Drips run over the deck of a bench pump, and mains parts lie below it. Under one metal block the deck has openings, which this seal must close off from outside. The gap between deck and block is fixed at 1 mm by metal spacers, so the seal carries no load but must not bend the plastic deck noticeably.

Datum: the block's left edge, on the centreline of its screw; x right, y back. The block covers x 0 to 51 and y -25.5 to 34. Through the gap pass four 8 mm spacers at x 6 and 19, y ±12; a moving 12 mm spring at (17, 26); and a belt in a 17 mm square opening with 3.5 mm corners, centred at (39, 0). Over this opening the block has a pocket in its underside, x 21.5 to 47.5 and y ±8.5, where the belt's pulley turns 2 mm above the underside. A moulding stub stands up at (12.5, 0); keep a 7 mm circle free. Ethanol wipes, 4 to 40 °C. One per pump, 1,500 a year.

A soft seal in a fixed 1 mm gap can be flat sheet. I take closed-cell foam, 1.5 mm thick: squeezed by a third it follows both faces with little force, and its closed cells do not soak up liquid.

The outline is that of the block, 51 x 59.5 mm, so nothing sticks out to catch a cloth. The openings are 8.6 mm for the spacers, 13 mm for the spring and 17 mm square for the belt, so the foam stays clear of the moving spring. A 7 mm hole clears the moulding stub, which would otherwise hold the foam up. Left of the belt's opening, 9 mm of foam lies under the pocket and is not squeezed: it stands 0.5 mm into the pocket, 1.5 mm short of the pulley.

The narrowest seal is the 1.5 mm strip behind the spring; it has to be laid with care. Flat foam with many holes is laser cut, which needs no tool.

The model, in CadQuery:

```python
"""Holder gasket."""

import cadquery as cq

SPACER_D, GASKET_T = 8, 1.5  # the spacers hold the gap at 1, to which the block squeezes the gasket
AXIS_Y = 36.5
BLOCK_W = 51
HOLDER_X = 56.5
HOLDER_L = 51
HOLDER_W = 59.5
FIX_PITCH = 24
HOLDER_FIX = (6, 19)
GATE = (HOLDER_X + sum(HOLDER_FIX) / 2, AXIS_Y)  # the housing's sprue, whose stub stands free under the holder
POCKET_AT = 21.5
POCKET = (26, 17)
POCKET_R = 3.5
BELT_GAP = POCKET[1]  # square opening in the deck, under the pocket's end
THRUST_X = HOLDER_X + POCKET_AT
POST_X = 73.5
POST_Y = 62.5
CLAMP_SPRING = dict(outer=12)
BLOCK_SCREWS = [(HOLDER_X + at, AXIS_Y + s * FIX_PITCH / 2) for at in HOLDER_FIX for s in (-1, 1)]


def deck_openings():
    """For the spacers, the clamp's spring and the belt"""
    return (
        cq.Sketch()
        .push([(THRUST_X + POCKET[0] - BELT_GAP / 2, AXIS_Y)])
        .rect(BELT_GAP, BELT_GAP)
        .reset()
        .vertices()
        .fillet(POCKET_R)
        .reset()
        .push(BLOCK_SCREWS)
        .circle(SPACER_D / 2 + 0.3)
        .reset()
        .push([(POST_X, POST_Y)])
        .circle(CLAMP_SPRING["outer"] / 2 + 0.5)
        .reset()
    )


x = HOLDER_X
length = HOLDER_L
width = HOLDER_W

deck = cq.Workplane("XY", origin=(-x, -AXIS_Y, 0))

gasket = (
    cq.Workplane("XY", origin=(0, -BLOCK_W / 2, 0))
    .box(length, width, GASKET_T, centered=False)
    .cut(deck.placeSketch(deck_openings()).extrude(GASKET_T))
    .cut(deck.pushPoints([GATE]).circle(3.5).extrude(GASKET_T))
)

result = gasket
```
